This is the insulating housing of a 200 A, 690 V fuse link. An arc burns inside it in packed quartz sand. Datum: the housing's centre, with the axis along the link and "up" towards the pulling lugs.

- Length 63 mm between the end seals.
- Room: 60 wide, 61 high, nothing lower than 30.5 below the axis.
- Each end plate is held by four 3.9 mm thread-cutting screws on a 40.5 mm square, reaching 13.6 into the housing.
- A conductor with a metal slab near each end must enter from one end as a finished unit. Each slab is 5 thick and 44.4 wide with round ends centred on the axis, from 18 below it to 12 above. Its outer face ends flush with the housing.
- Stop each slab from moving inward by more than about 0.1.
- From 28.3 above the axis, the plates' lugs reach 0.3 inside the end planes.
- Withstand arc heat and pressure; creepage at least 14.
- 200,000 a year.

Arc heat, pressure and 690 V call for a ceramic. Steatite powder is pressed along the bore, so every feature opens towards an end, and then fired and glazed. Firing scatters the sizes, so both ends and the ledges are ground afterwards.

The outside is a 59 mm square with bulged sides. Its corners take the screws, with 4.5 mm of ceramic between hole and bore. Above and below the bore the wall is 7 mm.

The 45 mm bore centres the slabs with 0.3 mm of play all round. Two flats, 37 mm apart, stop 5.1 mm short of each end and so form ledges 0.1 mm behind the slabs. Turned on its side, a slab reaches 18 mm from the axis and passes the flats at 18.5. A quarter turn then puts it over the ledges.

The screw holes are 3.3 mm squares. The thread cuts 0.3 mm into each flat and its dust falls into the corners. At 16 mm deep they leave 2.4 mm beyond the screw's tip. The 2 mm end chamfer clears the lugs by 0.5 mm along the axis.

CAD program (build123d, mm):

```python
"""Body, from its centre: z runs along the link and y points up to the lugs. stock: what is ground off each end and its ledges after firing."""

from build123d import *

BODY_W, BODY_L, SIDE_R, CORNER_R, BODY_CHAMFER = 59, 63, 130, 8, 2
SCREW_PITCH = 40.5
BORE_D, BORE_CHAMFER = 45, 0.5  # sand room
BORE_FLATS, LEDGE_PLAY = 37, 0.1  # two flats in the bore end in ledges behind the slabs, which are called feet below
PILOT_W, PILOT_R, PILOT_DEPTH, PILOT_MOUTH_D = 3.3, 0.7, 16, 5  # square holes: the screw cuts the flats, its dust falls down the corners
FOOT_T = 5
BODY_END = BODY_L / 2
FOOT_IN = BODY_END - FOOT_T
LEDGE = FOOT_IN - LEDGE_PLAY
CORNERS = [(x * SCREW_PITCH / 2, y * SCREW_PITCH / 2) for y in (1, -1) for x in (-1, 1)]


def body_outline(inset=0):
    with BuildSketch() as outline:
        Circle(BODY_W)
        for centre in PolarLocations(SIDE_R - BODY_W / 2, 4).local_locations:
            with Locations(centre):
                Circle(SIDE_R - inset, mode=Mode.INTERSECT)
        fillet(outline.vertices(), CORNER_R - inset)
    return outline.sketch


stock = 0

mouth = PILOT_MOUTH_D / 2 + stock
with BuildPart() as body:
    extrude(body_outline(), BODY_END + stock, both=True)
    chamfer(body.faces().filter_by(Axis.Z).edges(), BODY_CHAMFER + stock)
    with BuildSketch():
        Circle(BORE_D / 2)
        Rectangle(BORE_FLATS, BODY_W, mode=Mode.INTERSECT)
    extrude(amount=BODY_END, both=True, mode=Mode.SUBTRACT)
    for end in (Plane.XY.offset(BODY_END + stock), Plane.YX.offset(BODY_END + stock)):
        with BuildSketch(end), Locations(CORNERS):
            RectangleRounded(PILOT_W, PILOT_W, PILOT_R, rotation=45)
        extrude(amount=-PILOT_DEPTH - stock, mode=Mode.SUBTRACT)
        with Locations(end):
            CounterSinkHole(BORE_D / 2, BORE_D / 2 + BORE_CHAMFER + stock, BODY_END - LEDGE, 90)
            with Locations(CORNERS):
                Cone(0, mouth, mouth, align=(Align.CENTER, Align.CENTER, Align.MAX), mode=Mode.SUBTRACT)

result = body.part
```
